This part closes one end of a hydraulic valve body and supports the spool's return spring; 20,000 are needed a year, and low mass counts. Measured from the body's end face, 44 × 47 mm, there is a 19 mm pocket 6 mm deep, an O-ring 20 × 2 mm in a 24.2 mm recess 1.5 mm deep, and four M4 threads 8.3 mm deep on a 28 mm square. The spring, 10.5 mm outside, must seat 7.5 mm outward of that face; inside it a 7 mm stem comes out to 7 mm, while a 15 mm washer comes to within 1.5 mm of the face from inside, and oil at 160 bar fills everything within the O-ring.

Oil pushes on the 24.2 mm recess with 16 MPa × 460 mm² = 7.4 kN, shared by four screws.

I take aluminium 6061-T6, sawn from extruded bar so that the 36 × 41 mm outline needs no milling, then turned from both sides and drilled. The plate is 7 mm thick: an M4 × 14 screw then enters the iron by 7 mm and stays short of the thread's end.

The spring seat lies deeper than the plate is thick, so a conical boss, 28 to 25 mm across and 4 mm high, covers it and leaves a 3.5 mm floor. The 11 mm seat guides the spring, and the stem stops 0.5 mm short of the floor.

An 18.9 mm spigot centres the cover in the pocket. It reaches 3 mm in, where the washer would strike it, so a 16.5 mm recess 2 mm deep gives the washer 0.5 mm of room.

The part in CadQuery (millimetres):

```python
"""End cover."""

import cadquery as cq

EDGE = 0.3  # chamfer on turned ends
POCKET_D = 19
POCKET_DEEP = 6
SCREW_PITCH = 28
SCREW_HOLE = 4.5
END_ROOM = 0.5
WASHER_T = 1
SPRING_L = 12
SEAT_D = 11
SPIGOT_D = POCKET_D - 0.1  # play in the pocket
WASHER_AT = END_ROOM - POCKET_DEEP
SEAT_AT = WASHER_AT + WASHER_T + SPRING_L
COVER_W, COVER_H, COVER_Y, COVER_T, COVER_R = 36, 41, 2, 7, 3
BOSS_D, BOSS_TOP_D, BOSS_H = 28, 25, 4
COVER_SPIGOT_L, RECESS_D, RECESS_DEEP = 3, 16.5, 2


plate = (
    cq.Workplane("XY")
    .center(0, COVER_Y)
    .rect(COVER_W, COVER_H)
    .extrude(COVER_T)
    .edges("|Z")
    .fillet(COVER_R)
)
screw_holes = (
    cq.Workplane("XY")
    .rarray(SCREW_PITCH, SCREW_PITCH, 2, 2)
    .circle(SCREW_HOLE / 2)
    .extrude(COVER_T)
)
boss = (
    cq.Workplane("XZ")
    .polyline([
        (0, COVER_T),
        (BOSS_D / 2, COVER_T),
        (BOSS_TOP_D / 2, COVER_T + BOSS_H),
        (0, COVER_T + BOSS_H),
    ])
    .close()
    .revolve(360, (0, 0, 0), (0, 1, 0))
)
spigot = (
    cq.Workplane("XY")
    .circle(SPIGOT_D / 2)
    .extrude(-COVER_SPIGOT_L)
    .faces("<Z")
    .edges()
    .chamfer(EDGE)
)

spigot_end = cq.Workplane("XY", origin=(0, 0, -COVER_SPIGOT_L))
recess = spigot_end.circle(RECESS_D / 2).extrude(RECESS_DEEP)
seat = spigot_end.circle(SEAT_D / 2).extrude(COVER_SPIGOT_L + SEAT_AT)

cover = plate.cut(screw_holes).union(boss).union(spigot).cut(recess).cut(seat)

result = cover
```
